Insulation for the top of a heated plate, 112 x 75 mm, in a sealing press. Origin at the plate's centre, y to the rear.

- The plate runs at up to 200 °C; a cut-out trips at 240 °C.
- A metal shield lies parallel to it, 10 mm above.
- Ceramic posts of 10 mm diameter cross the space at x ±44, y ±30.
- A thermal cut-out sits on the plate at y -12: flange 31 x 8 mm, body 16 mm across, with terminals 6 mm wide that start 11 mm up and reach 15 mm to front and rear of its middle.
- Set screws at x 0 and ±28, y 14, must be reachable. An earth lug 8 mm wide is screwed down at x 19, y 14 and points towards the centre.
- The head moves up and down in use, so the piece may not wander.
- It should come out without tools of its own once the shield is off. 1,500 a year.

At 240 °C, most foams and plastics are out. Ceramic fibre board stands the heat and is stiff enough to lie loose, so it needs no fixing that would carry heat upwards. The fibre is alkaline-earth silicate, which stands 240 °C as well: dust of the common aluminosilicate kind can cause cancer when breathed in, and this board is cut, handled and shaken. Its own dust still irritates, so it is cut under extraction and handled with gloves.

The board is 10 mm thick and fills the space under the shield. It stays just below the cut-out's terminals.

Its outline is a cross, 112 x 49.4 mm over 77.4 x 75 mm. The four notched corners fit inside the posts with 0.3 mm of play, so the posts keep it from wandering and the shield keeps it down.

Two windows are cut through it. One of 36 x 20 mm, longer in its middle, clears the cut-out; one of 66 x 10 mm serves the row of set screws and the earth lug together. Their corners are rounded to 4 mm, except the four where the first window steps from 12 to 36 mm wide, which are square. A flat profile is all that has to be cut from the board.

The board lifts out by hand once the shield is off. The cut-out's terminals would overhang a plain window of 36 x 20 mm by 5 mm at front and rear, so the cut-out would have to be unscrewed first. This window therefore reaches 16 mm in front of and behind the cut-out's middle, over a width of 12 mm, and the terminals pass through with 1 mm to spare at each end. There, 5 mm of board is left between the two windows.

The part in CadQuery (millimetres):

```python
"""Lagging. Lies between platen and shield, and is kept by the posts in its corners. Alkaline-earth silicate fibre board, never aluminosilicate."""

import cadquery as cq

GAP = 0.3
PLATEN_L = 112
PLATEN_W = 75
SET_Y = 14
CUTOUT_Y = -12
POST_X, POST_Y, POST_D, POST_L = 44, 30, 10, 10
LAGGING_WINDOWS = [(CUTOUT_Y, 36, 20), (CUTOUT_Y, 12, 32), (SET_Y, 66, 10)]  # middle and size; the second lets the cut-out's terminals through

lagging = (
    cq.Workplane("XY")
    .rect(PLATEN_L, 2 * POST_Y - POST_D - 2 * GAP)
    .extrude(POST_L)
    .union(
        cq.Workplane("XY")
        .rect(2 * POST_X - POST_D - 2 * GAP, PLATEN_W)
        .extrude(POST_L)
    )
)
for y, length, width in LAGGING_WINDOWS:
    window = (
        cq.Workplane("XY")
        .center(0, y)
        .rect(length, width)
        .extrude(POST_L)
        .edges("|Z")
        .fillet(4)
    )
    lagging = lagging.cut(window)

result = lagging
```
